The rotor of a servo motor carries sixteen magnets in two rows of eight. The second row stands 7.5° round from the first, to cancel cogging. Design the core under one row; a motor has two of them end to end, so we need 20,000 a year, preferably all alike.

Each core is 25 mm long and sits on a ground steel shaft of 25.03 mm. One straight key, 4 mm wide, clocks both cores and stands 1.5 mm out of the shaft's 12.5 mm radius. The magnets are 24.6 mm long, 14 mm wide and 3.7 mm high at the middle, with a hollow underside of 18.04 mm radius, and are bonded on. Between neighbours there is 1.9 mm at the foot. The core carries their flux, spaces them evenly and takes their torque: 4.8 N m a row at peak, or 33 N a magnet. Speed reaches 5000 rpm.

Two rows 7.5° apart on one straight key would seem to need two different cores. One is enough if a pole stands half that angle, 3.75°, beside the keyway. Turn the second core over and its poles lie 3.75° to the other side.

The section is constant, so the core is pressed from iron powder and sintered, keyway and ribs included; only the bore is reamed. The magnets' flux hardly changes in the core as it turns, so it needs no laminations.

The outside is 36 mm, which leaves 0.04 mm under the magnets for adhesive. Eight ribs, 1.5 mm wide and 1 mm high, stand between them with 0.2 mm of room on each side. They space the magnets and back up the bond against the 33 N.

The bore is 25 mm, a press fit of 0.03 mm. The keyway is 4.06 mm wide and 1.8 mm deep, so the key's top stays 0.3 mm clear, and 3.7 mm of steel remains above it. Both bore edges are chamfered by 0.5 mm for pressing.

The model, in FreeCAD:

```python
"""Rotor core. One of two halves; its keepers space the magnets and take their torque. One pole stands half the skew from the keyway, and the rear half is turned over."""

import FreeCAD as App
import Part
from FreeCAD import Vector

LEAD_IN = 0.5
CORE_L = 50
CORE_SEAT_D = 25
POLES = 8
ROTOR_CORE_D = 36
KEEPER_W = 1.5
KEEPER_H = 1
SKEW = 7.5
CORE_KEY_W = 4
CORE_KEY_ROOM = 1.8


def rounded_bar(x, length, width, radius):
    """A bar as high as the core, from x outwards and centred on the x axis, its upright edges rounded."""
    height = CORE_L / 2
    bar = Part.makeBox(length, width, height, Vector(x, -width / 2, 0))
    return bar.makeFillet(radius, [e for e in bar.Edges if abs(e.Length - height) < 1e-6])


def rotor_core_blank():
    axis = Vector(0, 0, 1)
    keeper = rounded_bar(ROTOR_CORE_D / 2 - KEEPER_H, 2 * KEEPER_H, KEEPER_W, 0.3)
    keepers = [keeper.rotated(Vector(0, 0, 0), axis, i * 360 / POLES) for i in range(POLES)]
    blank = Part.makeCylinder(ROTOR_CORE_D / 2, CORE_L / 2).multiFuse(keepers).removeSplitter()
    return blank.rotated(Vector(0, 0, 0), axis, 180 / POLES + SKEW / 2)


def core_keyway():
    return rounded_bar(0, CORE_SEAT_D / 2 + CORE_KEY_ROOM, CORE_KEY_W + 0.06, 0.4)


core = rotor_core_blank().cut(Part.makeCylinder(CORE_SEAT_D / 2, CORE_L / 2))
core = core.makeChamfer(LEAD_IN, [e for e in core.Edges if isinstance(e.Curve, Part.Circle) and abs(e.Curve.Radius - CORE_SEAT_D / 2) < 0.01])
core = core.cut(core_keyway())

result = core
Part.show(result)
```
